This folding arm carries one rotor of a 240 g drone. Put x = 0 on the upright rotor axis, x toward the pivot, z up from the pod's underside. The pivot is a 6.2 mm post at x = 77, between seats at z = 0.9 and 8.7. A sprung nose of 1.15 mm radius must hold the arm at 34° and -68° round the post, measured from the x direction, and body walls stop it on its flanks, 6 mm from its centreline. A 10 x 20 mm motor lies along x from 10 to 30 at z = 7.2 and needs cooling air. Its straight pinion, from x = 7.1 to 9.7, drives a crown gear on the rotor's shaft, with teeth 8.1 to 9.2 mm from the axis. Two 5 x 2.5 mm bearings stand at z = 6.6 and 15.3, and the hub turns above z = 18.6. A vented cap, held by two 1.2 mm screws from below, covers the pod up to z = 18.3. A lamp on the arm's cover shines up at x = 40, through a translucent band clipped round the arm. A cover closes the underside at z = 2, and four leads must reach the body past the post. Landing pushes up with 4.5 N at x = -6. Quantity: 100,000 yearly.

Landing bends the arm most at the pivot, with 4.5 x 83 = 370 N mm, while the motor wants thin walls and air. The arm is therefore an ABS channel, open below, with sides of 0.95 mm beside the motor and 2.2 mm at the root. Eight slots over the motor let air in.

Two cradles pinch the motor by 0.2 mm, and a rib at each end stops it from sliding, since a slip of over 0.5 mm toward the rotor would begin to draw the pinion off the crown gear's teeth. A smaller one does the mesh no harm, as the pinion is straight.

Both bearings sit in a 7.2 mm tower. The lower seat opens downward and the upper one upward, so each is formed along the mould's pull and needs no slide.

The root's sleeve tapers with the post and has 0.15 mm of play. The leads pass round it in a 1.8 mm high channel, and two notches in the ring take the sprung nose. Screw bosses under the roof hold the cover.

The part in FreeCAD (millimetres):

```python
"""Front arm right."""

import math
import FreeCAD as App
import Part
from FreeCAD import Vector

DRAFT = 1.0
SHELL_DRAFT = 1.5
WALL = 1.1
RIB = 1.0
PILOT_D = 1.35
BOSS_D = 3.6
SMALL_PILOT_D = 0.95
SMALL_CLEAR_D = 1.4
SMALL_BOSS_D = 2.9
GRIP = 0.06                     # of a bearing at the bottom of its drafted seat, on the diameter; 0.01 at the mouth
FRONT = dict(
    length=77, open=214, folded=112,
    # x, half width, top
    beam=[(3, 9.8, 13.5), (6, 9.2, 13.5), (8, 8.5, 13.5), (11, 7.4, 13.5), (15, 6.7, 13.5), (20, 6.6, 13.5),
          (43, 6.6, 13.5), (54, 6.2, 11.7), (60, 6.0, 10.3), (68, 6.0, 8.6), (76, 6.0, 8.5)],
    # x and the side walls' thickness: thin beside the motor, for its cooling air, and thick where the arm bends most
    sides=[(3, WALL), (12, 0.95), (30, 0.95), (38, WALL), (52, WALL), (66, 2.2), (76, 2.2)],
    root_rim=2, root_top=8.7)
RIM_Z = 2                       # where arm and cover meet
POD_R = 11.4
POD_TOP = 14
ROOT_R = 6.8
POST_D = 6.2
POST_DRAFT = 0.7
POST_PLAY = 0.15
ROOT_SLEEVE_R = 4.25
ROOT_FOOT_R = 4.05
ROOT_CORED, ROOT_RIB = 145, 32  # degrees
CHANNEL_R, CHANNEL_HIGH, CHANNEL_WINDOW = 5.55, 1.8, 48
SLOT_X, SLOT_PITCH, SLOT_Y, SLOT_LONG, SLOT_WIDE = 14.6, 5.5, 2.7, 3.3, 1.3
ARM_SCREWS_X, ARM_BOSS_RISE = (35, 51), 1.5
POD_SCREWS = [(8.9, s * 6.55) for s in (-1, 1)]             # in the front arms, which carry the legs
CAP_VENTS, VENT_R, VENT_PHASE = 5, 6.9, 23
CAP_SCREW_R, CAP_SCREW_ANGLES = 5.4, (108, 252)             # between the vents
BAND_STEP = 38.5
BAND_END = 41.8
NOTCH_R, NOTCH_DEEP = 1.2, 0.55
MOTOR_D, MOTOR_LONG, MOTOR_X, MOTOR_Z = 10, 20, 10, 7.2     # 1020 coreless motor
CRADLES_X, CRADLE_GRIP = (11.6, 28.3), 0.2
BEARING_D = 5
BEARING_WIDE = 2.5
BEARINGS_Z = (6.6, 15.3)
TOWER_D, TOWER_BORE, SEAT_SPREAD = 7.2, 4.2, 0.025


def lean(degrees):
    return math.tan(math.radians(degrees))


def polar(radius, degrees):
    return Vector(radius * math.cos(math.radians(degrees)), radius * math.sin(math.radians(degrees)), 0)


def between(rows, x):
    """A table's row at x, on smooth curves that never overshoot."""
    rates = [[(v - u) / (b[0] - a[0]) for u, v in zip(a, b)] for a, b in zip(rows, rows[1:])]
    slopes = [rates[0], *([2 * p * q / (p + q) if p * q > 0 else 0 for p, q in zip(a, b)]
                          for a, b in zip(rates, rates[1:])), rates[-1]]
    k = min(max(sum(row[0] <= x for row in rows) - 1, 0), len(rows) - 2)
    h = rows[k + 1][0] - rows[k][0]
    t = (x - rows[k][0]) / h
    return [(1 + 2 * t) * (1 - t) ** 2 * a + t * (1 - t) ** 2 * h * p + t * t * (3 - 2 * t) * b + t * t * (t - 1) * h * q
            for a, b, p, q in zip(rows[k], rows[k + 1], slopes[k], slopes[k + 1])][1:]


def steps(first, last, count):
    return [first + (last - first) * k / count for k in range(count + 1)]


def both_sides(half):
    return [*half, *((-x, y, r) for x, y, r in reversed(half))]


def oblong(x0, x1, y0, y1, radius=0):
    return [(x1, y0, radius), (x1, y1, radius), (x0, y1, radius), (x0, y0, radius)]


def outline(corners, grow=0, z=0):
    """The closed outline through corners (x, y, radius), anticlockwise, grown outward, at height z."""
    arcs = []
    for before, (x, y, radius), after in zip([corners[-1], *corners], corners, [*corners[1:], corners[0]]):
        come = Vector(x - before[0], y - before[1], 0).normalize()
        go = Vector(after[0] - x, after[1] - y, 0).normalize()
        turn = math.atan2(come.cross(go).z, come.dot(go))
        corner = Vector(x, y, z) + Vector(come.y + go.y, -come.x - go.x, 0) * (grow / (1 + come.dot(go)))
        if radius:
            radius = max(radius + grow * math.copysign(1, turn), 0.2)
            reach, sag = radius * math.tan(abs(turn) / 2), radius / math.cos(turn / 2) - radius
            arcs.append((corner - come * reach, corner + (go - come).normalize() * sag, corner + go * reach))
        else:
            arcs.append((corner, None, corner))
    edges = []
    for (start, middle, end), following in zip(arcs, [*arcs[1:], arcs[0]]):
        if middle is not None:
            edges.append(Part.Arc(start, middle, end).toShape())
        edges.append(Part.LineSegment(end, following[0]).toShape())
    return Part.Wire(edges)


def prism(corners, z0, z1, draft=0):
    """An outline at z0, drawn out to z1; a positive draft narrows it on the way."""
    start = outline(corners, 0, z0)
    if not draft:
        return Part.Face(start).extrude(Vector(0, 0, z1 - z0))
    end = outline(corners, -abs(z1 - z0) * lean(draft), z1)
    return Part.makeLoft([start, end], True, True)


def along_x(shape):
    """Turns x, y and z of a shape into y, z and x."""
    return shape.rotated(Vector(0, 0, 0), Vector(1, 1, 1), 120)


def turned(profile, x=0, y=0):
    """A profile (radius, z) turned about an upright axis."""
    points = [Vector(x + r, y, z) for r, z in profile]
    face = Part.Face(Part.makePolygon([*points, points[0]]))
    return face.revolve(Vector(x, y, 0), Vector(0, 0, 1), 360)


def pin(x, y, d, z0, z1, draft=0):
    """A round pin, d across at z0, that thickens toward z1 by its draft."""
    return turned([(0, z0), (d / 2, z0), (d / 2 + abs(z1 - z0) * lean(draft), z1), (0, z1)], x, y)


def boss(x, y, tip, root, deep, outside=BOSS_D, pilot=PILOT_D):
    """A screw boss with its cored pilot hole and lead-in."""
    way = math.copysign(1, root - tip)
    return turned([(pilot / 2 + 0.2, tip), (outside / 2, tip), (outside / 2 + abs(root - tip) * lean(0.7), root), (0, root),
                   (0, tip + way * deep), (pilot / 2 - 0.03, tip + way * deep), (pilot / 2 + 0.03, tip + way * 0.25)], x, y)


def rib(start, end, tip, root, thick=RIB):
    """A drafted rib between two points of the plan."""
    start, end = Vector(*start, 0), Vector(*end, 0)
    along = end - start
    across = Vector(along.y, -along.x, 0).normalize() * (thick / 2)
    return prism([(p.x, p.y, 0) for p in (start + across, end + across, end - across, start - across)], tip, root, -0.6)


def slot(x, y, z0, z1):
    """A straight slot with round ends."""
    r, reach = SLOT_WIDE / 2, SLOT_LONG / 2 - SLOT_WIDE / 2
    a, b = Vector(x - reach, y - r, z0), Vector(x + reach, y - r, z0)
    c, d = Vector(x + reach, y + r, z0), Vector(x - reach, y + r, z0)
    wire = Part.Wire([Part.LineSegment(a, b).toShape(),
                      Part.Arc(b, Vector(x + reach + r, y, z0), c).toShape(),
                      Part.LineSegment(c, d).toShape(),
                      Part.Arc(d, Vector(x - reach - r, y, z0), a).toShape()])
    return Part.Face(wire).extrude(Vector(0, 0, z1 - z0))


def arc_slot(x, radius, start, end, half, z):
    """The outline of a slot along an arc about (x, 0), with round ends."""
    centre, middle = Vector(x, 0, z), (start + end) / 2
    outer = [centre + polar(radius + half, a) for a in (start, middle, end)]
    inner = [centre + polar(radius - half, a) for a in (end, middle, start)]
    last = centre + polar(radius, end) + polar(half, end + 90)
    first = centre + polar(radius, start) + polar(half, start - 90)
    return Part.Wire([Part.Arc(*outer).toShape(), Part.Arc(outer[2], last, inner[0]).toShape(),
                      Part.Arc(*inner).toShape(), Part.Arc(inner[2], first, outer[0]).toShape()])


def post_r(rise):
    """The post's radius, so far over the underside of the arm's root."""
    return POST_D / 2 - rise * lean(POST_DRAFT)


def beam_section(arm, x, under, narrower=0):
    """The corners of the arm's section at x: drafted sides, a bevel and a flat back."""
    half, top = between(arm["beam"], x)
    side = lambda z: half - narrower - (z - RIM_Z) * lean(DRAFT)
    return both_sides([(side(under), under, 0), (side(top - 1.7), top - 1.7, 1.6), (half - narrower - 2.3, top, 2)])


def beam(arm, wall=0):
    first, last = arm["beam"][0][0], arm["beam"][-1][0]
    narrower = lambda x: wall and between(arm["sides"], x)[0] - wall
    sections = [outline(beam_section(arm, x, -1 - 2 * wall, narrower(x)), -wall, x)
                for x in steps(first + wall, last - 2 * wall, 27)]
    return along_x(Part.makeLoft(sections, True, False, False, 8))


def sleeve_r(arm, z):
    """The radius of the pivot's bore, which tapers with the post."""
    return post_r(z - (arm["root_rim"] - WALL)) + POST_PLAY / 2


def cap_screws(turn=0):
    return [polar(CAP_SCREW_R, angle + turn) for angle in CAP_SCREW_ANGLES]


def small_boss(x, y, tip, root, deep):
    upright = boss(math.hypot(x, y), 0, tip, root, deep, SMALL_BOSS_D, SMALL_PILOT_D)
    return upright.rotated(Vector(0, 0, 0), Vector(0, 0, 1), math.degrees(math.atan2(y, x)))


def arm_skin(arm):
    length, rim = arm["length"], arm["root_rim"]
    # Pod, beam and root ring
    pod = pin(0, 0, 2 * POD_R - 0.4, POD_TOP, -0.5, DRAFT)
    root = pin(length, 0, 2 * ROOT_R - 0.2, arm["root_top"], rim - 1.5, DRAFT)
    root = root.makeChamfer(0.4, [e for e in root.Edges if e.CenterOfMass.z > arm["root_top"] - 0.01])
    # The ring's seam goes where a notch will be
    root = root.rotated(Vector(length, 0, 0), Vector(0, 0, 1), 180 - arm["folded"])
    # Tower, with the seat of the upper bearing
    top, seat = BEARINGS_Z[1] + BEARING_WIDE, (BEARING_D - GRIP) / 2
    tower = turned([(0, POD_TOP - 0.5), (TOWER_D / 2 + 0.03, POD_TOP - 0.5), (TOWER_D / 2, POD_TOP + 0.7), (TOWER_D / 2, top - 0.3),
                    (TOWER_D / 2 - 0.3, top), (0, top)])
    skin = pod.multiFuse([beam(arm), root, tower])
    cuts = [turned([(0, 11), (TOWER_BORE / 2 - 0.05, 11), (TOWER_BORE / 2, BEARINGS_Z[1]), (seat, BEARINGS_Z[1]),
                    (seat + SEAT_SPREAD, top - 0.2), (seat + 0.2, top), (0, top)])]
    # Holes in the pod's deck: for air under the cap's vents, and for its screws
    for k in range(CAP_VENTS):
        vent = polar(VENT_R, 360 / CAP_VENTS * k - VENT_PHASE)
        cuts.append(pin(vent.x, vent.y, 2 * 1.7, POD_TOP, POD_TOP - 2, -2))
    for screw in cap_screws(-VENT_PHASE):
        cuts.append(pin(screw.x, screw.y, SMALL_CLEAR_D + 0.1, POD_TOP, POD_TOP - 2, -2))
    # Vent slots over the motor
    for k in range(4):
        for y in (-SLOT_Y, SLOT_Y):
            cuts.append(slot(SLOT_X + k * SLOT_PITCH, y, POD_TOP, POD_TOP - 2.4))
    # The lamp's window, under the band
    cuts.append(prism(oblong(BAND_STEP - 0.3, BAND_END - 0.5, -2.5, 2.5, 0.8), 11.8, POD_TOP))
    # Mouth of the pivot's bore, and the detent's notches for open and folded
    top = arm["root_top"]
    r = sleeve_r(arm, top)
    cuts.append(turned([(0, top - 0.5), (r - 0.2, top - 0.5), (r + 0.3, top), (0, top)], length))
    for angle in (arm["open"], arm["folded"]):
        notch = polar(ROOT_R - NOTCH_DEEP + NOTCH_R, 180 - angle)
        cuts.append(pin(length + notch.x, notch.y, 2 * NOTCH_R, rim - 0.5, top + 1, 0.6))
    return skin.cut(cuts)


def cradle(x):
    """A rib that reaches down past the motor's middle on both sides, and grips it there."""
    r = (MOTOR_D - CRADLE_GRIP) / 2
    jaws = both_sides([(r + 0.25, MOTOR_Z - 2, 0), (r, MOTOR_Z - 0.7, 0), (r, MOTOR_Z + MOTOR_D / 2, r - 0.05)])
    return rib((x, -9), (x, 9), MOTOR_Z - 1.5, POD_TOP).cut(along_x(prism(jaws, x - 2, x + 2)))


def arm_room(arm):
    # All that is open under an arm
    length, rim = arm["length"], arm["root_rim"]
    pod = pin(0, 0, 2 * (POD_R - WALL) - 0.4, POD_TOP - WALL, -1, DRAFT)
    # The pod's seam goes behind a screw boss
    x, y = POD_SCREWS[1]
    pod = pod.rotated(Vector(0, 0, 0), Vector(0, 0, 1), math.degrees(math.atan2(y, x)))
    under_rim = Part.makeBox(210, 120, 50 + RIM_Z, Vector(-60, -60, -50))
    # The root: the leads' channel and window, the block over them, and the sleeve with its bore
    roof, foot = rim + CHANNEL_HIGH, rim - WALL
    channel = pin(length, 0, 2 * CHANNEL_R, roof + 0.2, rim - 1, DRAFT)
    window = [polar(r, a) for r, a in ((3, -CHANNEL_WINDOW), (11, -CHANNEL_WINDOW), (11, CHANNEL_WINDOW), (3, CHANNEL_WINDOW))]
    window = prism([(length + p.x, p.y, 0) for p in window], roof, rim - 1, -3)
    block = turned([(0, foot), (ROOT_FOOT_R - 0.02, foot), (ROOT_FOOT_R, rim), (ROOT_SLEEVE_R, rim), (ROOT_SLEEVE_R + 0.03, roof),
                    (CHANNEL_R + 0.3, roof), (CHANNEL_R + 0.45, POD_TOP), (0, POD_TOP)], length)
    room = pod.multiFuse([beam(arm, WALL), under_rim, channel, window]).cut(block)
    # Pockets core the block out, but for a rib behind each notch and the side that the beam joins
    ribs = sorted((180 - arm["open"], 180 - arm["folded"], -ROOT_CORED, ROOT_CORED))
    middle, half = (ROOT_SLEEVE_R + CHANNEL_R) / 2, (CHANNEL_R - ROOT_SLEEVE_R - 0.1) / 2
    high = arm["root_top"] - roof - 1.4
    cores = []
    for start, end in zip(ribs, ribs[1:]):
        start, end = start + ROOT_RIB / 2, end - ROOT_RIB / 2
        cores.append(Part.makeLoft([arc_slot(length, middle, start, end, half, roof - 0.1),
                                    arc_slot(length, middle, start, end, half - high * lean(SHELL_DRAFT), roof - 0.1 + high)],
                                   True, True))
    top = arm["root_top"] - 0.1
    cores.append(turned([(0, foot - 0.5), (sleeve_r(arm, foot) + 0.2, foot - 0.5), (sleeve_r(arm, foot) + 0.2, foot),
                         (sleeve_r(arm, foot + 0.2), foot + 0.2), (sleeve_r(arm, top), top), (0, top)], length))
    room = room.multiFuse(cores)
    # Tower, with the seat of the lower bearing
    low, seat = BEARINGS_Z[0], (BEARING_D - GRIP) / 2
    solid = [turned([(seat + 0.2, low), (TOWER_D / 2 - 0.1, low), (TOWER_D / 2, POD_TOP), (0, POD_TOP), (0, 11.5),
                     (TOWER_BORE / 2 - 0.05, 11.5), (TOWER_BORE / 2, low + BEARING_WIDE), (seat, low + BEARING_WIDE),
                     (seat + SEAT_SPREAD, low + 0.2)])]
    # The motor's cradles, and a stop at each of its ends
    solid += [cradle(x) for x in CRADLES_X]
    for x in (MOTOR_X - RIB / 2 - 0.05, MOTOR_X + MOTOR_LONG + RIB / 2 + 0.05):
        solid.append(rib((x, -1.6), (x, 1.6), MOTOR_Z + 2.8, POD_TOP))
    for x in ARM_SCREWS_X:
        tip = RIM_Z + ARM_BOSS_RISE
        solid.append(boss(x, 0, tip, POD_TOP, between(arm["beam"], x)[1] - WALL - 0.3 - tip))
    solid += [small_boss(x, y, RIM_Z, POD_TOP, 4.6) for x, y in POD_SCREWS]
    return room.cut(solid)


def left_arm(arm):
    return arm_skin(arm).cut(arm_room(arm)).removeSplitter()


result = left_arm(FRONT).mirror(Vector(0, 0, 0), Vector(0, 1, 0))
Part.show(result)
```
